- First link of a welding robot's forearm. It carries the wrist and its motor housing, 333 mm between end faces.
- Datum: roll axis, x = 0 at the rear face, y and z across.
- Rear collar: 172 diameter, pilot 96 × 5, six M8 threads on 148, every 60° from 30° off +y, one 6 mm dowel at y 74.
- Front housing: three M6 clearance holes at radius 52.5, at −55°, 0° and 55° from +y; M6 threads at (−66, ±36); dowels at (−66, 0) and (0, −50); a 60 opening.
- Inside: a fixed nose of 70 diameter to x 56, then a moving coil of leads up to 79 across, narrowing towards the front.
- Screws must be reachable from outside.
- Bending at the rear: up to 470 N m.
- Light; spatter; 200 a year.

A tapering hollow link with a flange at each end suits a sand casting, and A356 keeps weight off the arm. The body is a rounded square, 114 across where the root flare ends and 92 at the front, so the coil of leads has its room.

Walls are about 6 mm. At the root, 470 N m over a section modulus of some 52,000 mm³ gives 9 MPa. Casting sets the wall here, not strength.

The rear flange is 28 thick, and 18 under the screw heads. Six pockets milled from outside give the M8 screws a flat seat and room for a key. The worst of them sees 4 × 470 ÷ (6 × 0.148) = 2.1 kN.

At the front, three M6 threads and two ears on the −y side take the housing, and two dowels set its angle. Both end faces, the pilot and the holes are machined; the bore stays as cast.

The part in FreeCAD (millimetres):

```python
"""Neck. x runs along the roll axis; the rear face, the brief's x = 0, lies at x = 392 here."""

import math
import FreeCAD as App
import Part
from FreeCAD import Vector

DRAFT = math.tan(math.radians(1.2))
LEAD = 0.8  # lead-in chamfer of bores and spigots
TIGHT = 0.02  # seats of dowels and bearing rings grip by this much
PITCH = {3: 0.5, 4: 0.7, 5: 0.8, 6: 1, 8: 1.25, 10: 1.5, 12: 1.75, 14: 2}
CLEARANCE = {3: 3.4, 4: 4.5, 5: 5.5, 6: 6.6, 8: 9, 10: 11, 12: 13.5, 14: 15.5}
ORIGIN, X_AXIS = Vector(0, 0, 0), Vector(1, 0, 0)


def point(way, at, spot=(0, 0)):
    u, v = spot
    if way == "X":
        return Vector(at, u, v)
    if way == "Y":
        return Vector(u, at, v)
    return Vector(u, v, at)


def polar(radius, angle, centre=(0, 0)):
    return centre[0] + radius * math.cos(math.radians(angle)), centre[1] + radius * math.sin(math.radians(angle))


def rectangle(u0, u1, v0, v1, r):
    return [(u0 + r, v0 + r, r), (u1 - r, v0 + r, r), (u1 - r, v1 - r, r), (u0 + r, v1 - r, r)]


def outline(way, at, circles):
    """An outline runs anticlockwise round circles (u, v, r), joined by tangents."""
    ways = [math.degrees(math.atan2(b[1] - a[1], b[0] - a[0]) - math.acos((a[2] - b[2]) / math.dist(a[:2], b[:2])))
            for a, b in zip(circles, circles[1:] + circles[:1])]
    bends = []
    for (u, v, r), first, last in zip(circles, ways[-1:] + ways, ways):
        last = first + (last - first) % 360
        bends.append([point(way, at, polar(r, a, (u, v))) for a in (first, (first + last) / 2, last)])
    edges = []
    for a, b in zip(bends, bends[1:] + bends[:1]):
        edges += [Part.Arc(*a).toShape(), Part.LineSegment(a[2], b[0]).toShape()]
    return Part.Wire(edges)


def prism(way, circles, start, end):
    return Part.Face(outline(way, start, circles)).extrude(point(way, end - start))


def drilled(way, at, spots, *steps):
    """Holes through steps of (diameter, depth), into a face that looks along way."""
    into = Vector(1 if way == "-X" else -1, 0, 0)
    return [Part.makeCylinder(d / 2, depth, point("X", at, spot), into) for spot in spots for d, depth in steps]


def tapped(way, at, spots, size, depth):
    pitch = PITCH[size]
    return drilled(way, at, spots, (size, depth), (round(size - pitch + 0.01, 1), depth + 2.5 * pitch))


def clear(way, at, spots, size, depth):
    return drilled(way, at, spots, (CLEARANCE[size], depth))


def reamed(way, at, spots, d, depth):
    return drilled(way, at, spots, (d, depth), (round(d) - 0.2, depth + 1))


COLLAR_FRONT, COLLAR_D, COLLAR_PILOT, NECK_END, NECK_WALL = 392, 172, 96, 725, 6
NECK_ROWS = [(405, 58, 2.3), (470, 57, 2.3), (580, 52, 2.4), (680, 47, 2.4), (712, 46, 2.4)]  # x, half width, fullness
NECK_RIB, RIB_ROOT, RIB_END = 16, 66, 57  # the ribs on its top and underside: their width, and their crests' distance from the roll axis
SIDE_RIB = [(450, 51), (710, 40.5)]  # a low round rib along each side: x, and its middle's distance from the roll axis
NECK_FLANGE = [(0, 0, 59), (-66, 36, 14), (-68, 0, 13.2), (-66, -36, 14)]
ROOT_ANGLES, ROOT_RADIUS, ROOT_SEAT = range(30, 360, 60), 74, 410
NECK_FRONT_SPOTS, NECK_EAR_SPOTS, NECK_DOWELS = [polar(52.5, a) for a in (-55, 0, 55)], [(-66, -36), (-66, 36)], [(-66, 0), (0, -50)]
EAR_DEPTH = 16.5


def squircle(x, half, fullness):
    """A full, rounded square across x, with draft from z = 0."""
    turns = [math.radians(a) for a in (0, 8, 25, 45, 65, 82)]
    corner = [(half * math.cos(t) ** (2 / fullness), half * math.sin(t) ** (2 / fullness)) for t in turns]
    points = [(a * u - b * v, b * u + a * v) for a, b in ((1, 0), (0, 1), (-1, 0), (0, -1)) for u, v in corner]
    curve = Part.BSplineCurve()
    curve.interpolate(Points=[Vector(x, y * (1 - 0.025 * abs(z) / half), z) for y, z in points],
                      PeriodicFlag=True, Parameters=[float(i) for i in range(25)])
    return Part.Wire([curve.toShape()])


def neck_body():
    body = Part.makeLoft([squircle(*row) for row in NECK_ROWS], True, False, False, 8)

    # collar, blended into the neck
    profile = [(0, 380), (COLLAR_D, 380), (COLLAR_D, 420), (156, 434), (108, 472), (0, 472), (0, 380)]
    collar = Part.Face(Part.makePolygon([Vector(x, d / 2, 0) for d, x in profile])).revolve(ORIGIN, X_AXIS, 360)
    body = body.fuse(collar)
    seam = [e for e in body.Edges if all(460 < v.X < 475 for v in e.Vertexes)]
    body = body.makeFillet(12, seam)

    # flange, its rear face drafted from z = 0
    rear, front = NECK_END - 21, NECK_END + 4
    sides = [(rear, 0), (rear + 80 * DRAFT, 80), (front, 80), (front, -80), (rear + 80 * DRAFT, -80), (rear, 0)]
    wedge = Part.Face(Part.makePolygon([Vector(x, -120, z) for x, z in sides])).extrude(Vector(0, 220, 0))
    body = body.fuse(prism("X", NECK_FLANGE, 690, 740).common(wedge))
    seam = [e for e in body.Edges
            if all(rear - 0.5 < v.X < rear + 2 and math.hypot(v.Y, v.Z) < 53 for v in e.Vertexes)]
    body = body.makeFillet(5, seam)

    # ribs
    crests = [(NECK_END - 18, -RIB_END + 4, 4), (NECK_END - 18, RIB_END - 4, 4), (440, RIB_ROOT - 4, 4), (440, -RIB_ROOT + 4, 4)]
    section = [(0, side * (RIB_ROOT - 4), NECK_RIB / 2 - 2) if side else (0, 0, NECK_RIB / 2) for side in (-1, 0, 1, 0)]
    ribs = [prism("Y", crests, -20, 20).common(prism("X", section, 430, NECK_END))]
    for side in (-1, 1):
        ribs.append(Part.makeLoft([Part.Wire([Part.Circle(Vector(x, side * y, 0), X_AXIS, 10).toShape()]) for x, y in SIDE_RIB], True))
    return body.fuse(ribs)


def neck_core():
    """The bore for cables and torch lead"""
    rows = [(412, 46, 2), *((x, half - NECK_WALL, n) for x, half, n in NECK_ROWS[1:4]), (704, 34, 2.2)]
    core = Part.makeLoft([squircle(*row) for row in rows], True, True)
    return core.fuse([
        Part.makeCylinder((COLLAR_PILOT - 8) / 2, 74, Vector(340, 0, 0), X_AXIS),
        Part.makeCylinder(30, 80, Vector(700, 0, 0), X_AXIS),
    ])


# root and end faces
neck = neck_body().common(Part.makeBox(NECK_END - COLLAR_FRONT, 400, 400, Vector(COLLAR_FRONT, -200, -200)))
neck = neck.cut(neck_core())

# collar pilot
pilot = Part.makeCylinder(COLLAR_PILOT / 2, 6, Vector(COLLAR_FRONT, 0, 0), X_AXIS)
lead = Part.makeCone(COLLAR_PILOT / 2 + LEAD, COLLAR_PILOT / 2, LEAD, Vector(COLLAR_FRONT, 0, 0), X_AXIS)
neck = neck.cut(pilot.fuse(lead))

# screw pockets and ear seats
pocket = prism("Z", rectangle(ROOT_SEAT, 462, -12, 12, 5), RIB_ROOT + 0.2, 88)
pockets = [pocket.rotated(ORIGIN, X_AXIS, a - 90) for a in ROOT_ANGLES]
pockets.append(prism("Y", rectangle(692, NECK_END - EAR_DEPTH, -62, 62, 5), -58, -83))
neck = neck.cut(pockets)

neck = neck.cut([
    *clear("-X", COLLAR_FRONT, [polar(ROOT_RADIUS, a) for a in ROOT_ANGLES], 8, ROOT_SEAT - COLLAR_FRONT),  # root screws
    *reamed("-X", COLLAR_FRONT, [(ROOT_RADIUS, 0)], 6, 9),  # collar dowel
    *tapped("+X", NECK_END, NECK_FRONT_SPOTS, 6, 14),  # housing screws
    *clear("+X", NECK_END, NECK_EAR_SPOTS, 6, EAR_DEPTH),  # ear screws
    *reamed("+X", NECK_END, NECK_DOWELS, 6 - TIGHT, 8),  # dowels
])

result = neck.removeSplitter()
Part.show(result)
```
